Job: join a pipe flange to the top of a horizontal water chamber. Heights are from the chamber's axis.

The chamber is a tube of 130 mm outside diameter with an 83 mm port cut in its top. The flange is a DN80 slip-on type with a 90.5 mm bore, 20 mm thick, with its face at 190 mm. It will be welded on both sides so that no wetted crevice remains, and nothing may stand above its face. The pipework carries its own weight, so the neck sees only water: 5 l/s at 6 bar, with a proof test at 7.5. All of it is drinking water. Two per unit makes 600 a year.

DN80 pipe, 88.9 mm outside, slips into the flange with 0.8 mm a side. With a 3 mm wall its bore is 82.9, level with the port. Hoop stress at proof pressure is 0.75 × 82.9 / 6 = 10 MPa. The material is 304, for drinking water and for welding to stainless.

The lower end is milled to one arc of 65 mm radius, so it sits on the chamber's outside without entering the bore. The tube is sawn first, and the saddle is milled from both sides.

The upper end stops at 185 mm, 5 below the flange's face. A 3 mm fillet weld inside then ends 2 mm below the face and leaves it clear for the gasket.

The part in OpenSCAD (millimetres):

```openscad
// Neck. Its origin lies on the shell's axis.

$fn = 192;

SHELL_D = 130;
NECK_WALL = 3;
FACE_H = 190;
NECK_D = 88.9;  // DN80 pipe
NECK_SETBACK = 5;
NECK_H = FACE_H - NECK_SETBACK;

module shell() {
    rotate([0, 90, 0])
        cylinder(h = SHELL_D, d = SHELL_D, center = true);
}

difference() {
    linear_extrude(height = NECK_H)
        difference() {
            circle(d = NECK_D);
            circle(r = NECK_D / 2 - NECK_WALL);
        }
    shell();
}
```
